This lid covers the filter basket and pump outlet of a pool cleaner. The owner opens it by a finger at the rear, to 92°.

All sizes run from the middle of the hinge line. The shell's recess is 230.6 mm wide and ends 220.8 behind, its middle 44.6 running on; its ledge is 4.3 wide and 2.7 under the skin. The skin is crowned: 20.8 above the hinge over the outlet, 8.8 below it at the rear. The fixed deck ends on a curve, 25 behind in the middle and 44 at the sides.

Two hinge arms bear 4 above, with screws 78 and 96 to either side, 54 and 84 behind. The latch bears 7.5 below, with screws 8 to either side, 194 behind; its heel presses up 182 behind. The pump's duct, 54 inside and 58 outside, ends 14 above, centred 67.5 behind; a grille in its end keeps fingers from the impeller.

Sun and chlorinated water. 30,000 a year.

A large thin cover in full sun suits moulded ASA. The skin is 2.5 mm, which leaves 0.2 mm over the ledge, and the plan is 229.4 mm wide, so it drops in freely.

The front edge follows the arc that it sweeps round the hinge. A plain upright edge would run into the deck as the lid rises.

Two ribs along and three across, 1.4 mm thick and 3 mm high, stiffen the skin. Bosses come down to the hinge arms' and the latch's seats, each with a blind hole for a 2.9 mm screw. A short rib stands over the latch's heel and takes its upward push.

The outlet is 57 mm wide and flares toward the top. A thickened ring round it ends 0.5 mm above the duct. A 43.4 mm tab at the rear gives the finger its hold.

CAD program (CadQuery, mm):

```python
"""Lid. The middle of the hinge line lies at (0, -60, 201); x runs across, y to the rear, z up."""

import math
import cadquery as cq

SIDES = (1, -1)  # right and left in the front view


def both(*points):
    """The points and their twins on the other side."""
    return [(s * x, *rest) for x, *rest in points for s in SIDES]


PUMP_Y = 7.5
HINGE_X, HINGE_Y, HINGE_Z = 87, -60, 201
WALL, SEAM = 2.5, 0.3
TOP = [(-200, 88, 78, 500), (-170, 141, 80, 500), (-140, 183, 86, 500), (-110, 205, 96, 520), (-80, 216, 106, 560), (-50, 220, 112, 620), (-20, 221.3, 114.5, 640), (10, 221.8, 115, 630),
       (40, 221.8, 115, 600), (70, 220.6, 115, 560), (100, 216.8, 115, 520), (130, 207.5, 115, 500), (160, 192.5, 115, 500), (190, 172, 115, 500)]
SHOULDER = [(0, 0), (0.3, 0), (0.6, 0), (0.82, 0), (0.94, 0), (1.02, 0.4), (1.1, 2.4), (1.3, 9), (1.6, 16), (2.2, 20)]  # share of the half width in TOP's third column, drop
DECK_SIDE = [(92, -122), (100, -99), (107, -75), (111.3, -55), (113.8, -30), (115, 5)]  # the seam beside deck and lid, in plan
LID_HALF, LID_REAR, LID_R = 115, 160.5, 15
LID_FRONT = [(0, -35), (11, -33.5), (21, -29), (29, -24.6), (38, -23), (60, -21.5), (84, -19.5), (112, -16), (125, -14)]  # in plan
HOOD_Z = 150  # the height at which the lid's plan begins, well below the skin
DUCT_R = 27
GRILLE_Z = 215
TAB_HALF = 22
TAB_Y = 173
ARM_ROWS = (-6, 24)
ARM_EAR = 9
ARM_Z = 205
ARM_SCREWS = both(*((HINGE_X + s * ARM_EAR, y) for y in ARM_ROWS for s in SIDES))
LATCH_SCREWS, LATCH_Z, LATCH_HEEL = both((8, 134)), 193.5, 122
SMALL = 2.9
SCREWS = [(x, y, ARM_Z) for x, y in ARM_SCREWS] + [(x, y, LATCH_Z) for x, y in LATCH_SCREWS]


def tan(degrees):
    return math.tan(math.radians(degrees))


def rod(at, d, length, draft):
    """A round boss or hole upward from a point; it narrows by its draft on the way."""
    return cq.Solid.makeCone(d / 2, d / 2 - length * tan(draft), length, cq.Vector(*at), cq.Vector(0, 0, 1))


def whole(half):
    """A row of points from the middle outward, completed to both sides."""
    return [(-p[0], *p[1:]) for p in half[:0:-1]] + list(half)


def grown(points, by):
    """A curve in plan, moved to the right of its way."""
    ways = [(cq.Vector(*points[min(k + 1, len(points) - 1)]) - cq.Vector(*points[max(k - 1, 0)])).normalized() for k in range(len(points))]
    return [(p[0] + w.y * by, p[1] - w.x * by) for p, w in zip(points, ways)]


def between(table, at):
    """The row of a table at a value of its first column, on a smooth curve."""
    k = max(0, min(len(table) - 2, sum(row[0] <= at for row in table) - 1))
    a, b, before, after = table[k], table[k + 1], table[max(k - 1, 0)], table[min(k + 2, len(table) - 1)]
    h = b[0] - a[0]
    t = (at - a[0]) / h
    return [(1 + 2 * t) * (1 - t) ** 2 * a[i] + t * t * (3 - 2 * t) * b[i] + h * t * (1 - t) * ((1 - t) * (b[i] - before[i]) / (b[0] - before[0]) - t * (after[i] - a[i]) / (after[0] - a[0])) for i in range(1, len(a))]


def sunk(grid, wall):
    """Rows of points, each at its own y, moved by a wall's thickness to the right of their way, square to the face that they span."""

    def rate(line, k):
        if 0 < k < len(line) - 1:
            a, b = line[k] - line[k - 1], line[k + 1] - line[k]
            return a.normalized() * b.Length + b.normalized() * a.Length
        return line[1] - line[0] if k == 0 else line[k] - line[k - 1]

    def moved(i, j):
        along = rate(grid[i], j)
        normal = along.cross(rate([row[j] for row in grid], i)).normalized()
        inward = along.cross(cq.Vector(0, -1, 0)).normalized()
        return grid[i][j] + inward * (wall / abs(normal.dot(inward)))

    return [[moved(i, j) for j in range(len(grid[0]))] for i in range(len(grid))]


def top(wall=0.0):
    """All that lies under the crowned top, or a wall's thickness under it."""
    rows = [
        [cq.Vector(x, y, h) for x, h in whole([(share * half, z - min(share * half, 150) ** 2 / (2 * crown) - drop) for share, drop in SHOULDER])]
        for y, z, half, crown in TOP
    ]
    spacing = [float(share) for share, _ in whole(SHOULDER)]
    back = -10 - wall
    sections = []
    for row in sunk(rows, wall):
        section = (
            cq.Workplane("XZ", origin=(0, row[0].y, 0))
            .spline([(p.x, p.z) for p in row], parameters=spacing)
            .lineTo(row[-1].x, back)
            .lineTo(row[0].x, back)
            .close()
        )
        sections.append(section.val())
    return cq.Workplane(obj=cq.Solid.makeLoft(sections))


def top_z(x, y):
    z, _, crown = between(TOP, y)
    return z - x * x / (2 * crown)


def deck_plan(grow=0.0):
    """The plan of deck and lid together."""
    side = grown([(87, -134), *DECK_SIDE, (LID_HALF, 40)], grow)
    x, y, r = LID_HALF + grow, LID_REAR + grow, LID_R + grow
    u = r * math.sqrt(0.5)
    return (
        cq.Workplane("XY", origin=(0, 0, HOOD_Z))
        .spline(side)
        .lineTo(x, y - r)
        .threePointArc((x - r + u, y - r + u), (x - r, y))
        .lineTo(0, y)
        .lineTo(0, side[0][1])
        .close()
        .extrude(90)
        .mirror("YZ", union=True)
    )


def swing(grow=0.0):
    """What the lid's front edge sweeps round its hinge."""
    edge = [(x, -math.hypot(y - HINGE_Y, top_z(x, y) - HINGE_Z) - grow) for x, y in whole(LID_FRONT)]
    return (
        cq.Workplane("XZ", origin=(0, HINGE_Y, HINGE_Z))
        .spline(edge)
        .lineTo(edge[-1][0], 0)
        .lineTo(edge[0][0], 0)
        .close()
        .revolve(360, (0, 0, 0), (1, 0, 0))
    )


def pilot(at, screw, depth):
    """The cored hole that a screw forms its thread in."""
    return rod(at, round(0.795 * screw, 2), depth, 0.55)


def post(at, screw, length):
    """A screw boss from its end face to the wall that carries it."""
    return rod(at, 2 * screw, length, -0.7)


under = top(WALL)
for at in SCREWS:
    under = under.cut(post(at, SMALL, 20))
under = under.cut(rod((0, PUMP_Y, GRILLE_Z + 0.5), 2 * DUCT_R + 7.4, 6, -42))
ribs = (
    cq.Workplane("XY", origin=(0, 0, 170))
    .pushPoints([(x, 70) for x in (-62, 62)])
    .rect(1.4, 160)
    .extrude(55)
    .pushPoints([(0, y) for y in (46, 84, LATCH_HEEL)])
    .rect(208, 1.4)
    .extrude(55)
)
under = under.cut(ribs.cut(top(WALL + 3)))
heel_h = 215 - LATCH_Z
heel_grow = 2 * heel_h * tan(0.55)
heel = (
    cq.Workplane("XY", origin=(0, LATCH_HEEL, LATCH_Z))
    .rect(20, 1.6)
    .workplane(offset=heel_h)
    .rect(20 + heel_grow, 1.6 + heel_grow)
    .loft(ruled=True)
)
under = under.cut(heel)  # the latch's heel bears on it

tab = (
    cq.Workplane("XY", origin=(0, 150, HOOD_Z))
    .box(2 * (TAB_HALF - SEAM), TAB_Y - 150, 90, centered=(True, False, False))
    .edges("|Z")
    .fillet(5)
)
front = cq.Workplane("XY", origin=(0, -140, 140)).box(260, HINGE_Y + 5 + 140, 110, centered=(True, False, False))
lid = deck_plan(-SEAM).union(tab).cut(swing(SEAM)).cut(front).intersect(top()).cut(under)
outlet = (
    cq.Workplane("XZ", origin=(0, PUMP_Y, 0))
    .polyline([(0, 210), (DUCT_R + 1.5, 210), (DUCT_R + 1.5, 218.5), (DUCT_R + 9, 224), (0, 224)])
    .close()
    .revolve(360, (0, 0, 0), (0, 1, 0))
)
lid = lid.cut(outlet)  # the outlet
lid = lid.cut(cq.Workplane("XY", origin=(0, 0, 190)).pushPoints(both((80.5, 95.5))).circle(1.3).extrude(40))  # air vents
for x, y, z in SCREWS:
    lid = lid.cut(pilot((x, y, z), SMALL, top_z(x, y) - 2.2 - z))

result = lid
```
